A welder's work chuck turns on a 20 mm spindle in two 6004 bearings. One spacer keeps their outer rings apart, and this one goes between their inner rings.

- The outer spacer is stainless steel 303, 24.00 mm long, with a 37 mm bore.
- The spindle's journal is 20.01 mm. The bearings' inner rings are 27 mm across; nothing that turns may touch the outer rings.
- A nut on the spindle clamps both inner rings against this spacer.
- Two rollers press with 98 N in all on a lid, 75 mm from the axis. This tips the spindle with 7.35 N m, or 204 N on each bearing at 36 mm between their centres.
- The spindle must run without play, under a light preload.
- The chuck turns at up to 15 turns a minute.
- 30 are needed a year.

Any play in the bearings would let the lid tilt under the rollers. The spacer takes it out by its length: it is first made 23.94 mm long, 0.06 mm less than the outer one, and then ground shorter to suit its bearings. When the nut is tightened, the inner rings close this gap while the outer rings stay apart, and the balls are preloaded if the bearings have less end play than the gap.

So small a difference decides how it is made. It is turned from stainless steel 303, with 0.1 mm left on the faces, and then ground to length against the outer spacer. Both are of the same steel, so the difference stays when the head warms up.

A fixed difference of 0.02 mm wouldn't surely meet the need for no play. A 6004 of normal clearance has 0.005 to 0.020 mm of radial play, and the press on the journal may take up only 0.008 mm of it. The 0.012 mm left is about 0.1 mm of end play, of which 23.98 mm would leave some 0.08 mm. So the spacer is fitted at 23.94 mm, the nut tightened and the spindle's end play read on a dial gauge; then it is ground shorter by that play plus 0.02 mm, even if the play is nil. This brings it to between 23.88 and 23.92 mm. It is fitted again, and the gauge must show no play.

The first length isn't 24.00 mm, because the two bearings may differ. With 0.10 mm of end play in one and 0.02 mm in the other, the gauge would then show only the 0.02 mm. Grinding off 0.04 mm would leave 0.02 mm of play, since the gap has to take up the mean of the two, 0.06 mm. A first gap of 0.06 mm is over half of the 0.1 mm, so it sets the bearings against each other and the gauge shows all the play that is left. Bearings with no play of their own end with a gap of 0.08 mm, which by estimate preloads them with only some 70 N.

The bore is 20.1 mm and slides over the journal. The outside is 26 mm, just inside the bearings' 27 mm inner rings, so the spacer presses on these alone and stays 5.5 mm from the outer spacer. Its outer edges have 0.5 mm chamfers.

CAD program (CadQuery, mm):

```python
"""Inner spacer."""

import cadquery as cq

QUILL_DROP = 44
QUILL_FLANGE = 4
INNER_SHOULDER = 26
FIRST_GAP = 0.06  # at fitting it is ground shorter by the end play read, plus 0.02 for the preload
SPINDLE_D = 20
LEAD_IN = 0.5
BEARINGS = {"608": (8, 12.5, 22, 7), "F688": (8, 10.6, 16, 5), "6004": (20, 27, 42, 12)}  # bore, inner ring, outside, width
SPACER_L = QUILL_FLANGE + QUILL_DROP - 2 * BEARINGS["6004"][3]
bore = SPINDLE_D + 0.1
outside = INNER_SHOULDER
length = SPACER_L - FIRST_GAP

ring = (
    cq.Workplane("XY")
    .circle(outside / 2)
    .extrude(length)
    .edges("%CIRCLE")
    .chamfer(LEAD_IN)
    .faces(">Z")
    .workplane(origin=(0, 0, length))
    .hole(bore)
)

result = ring
```
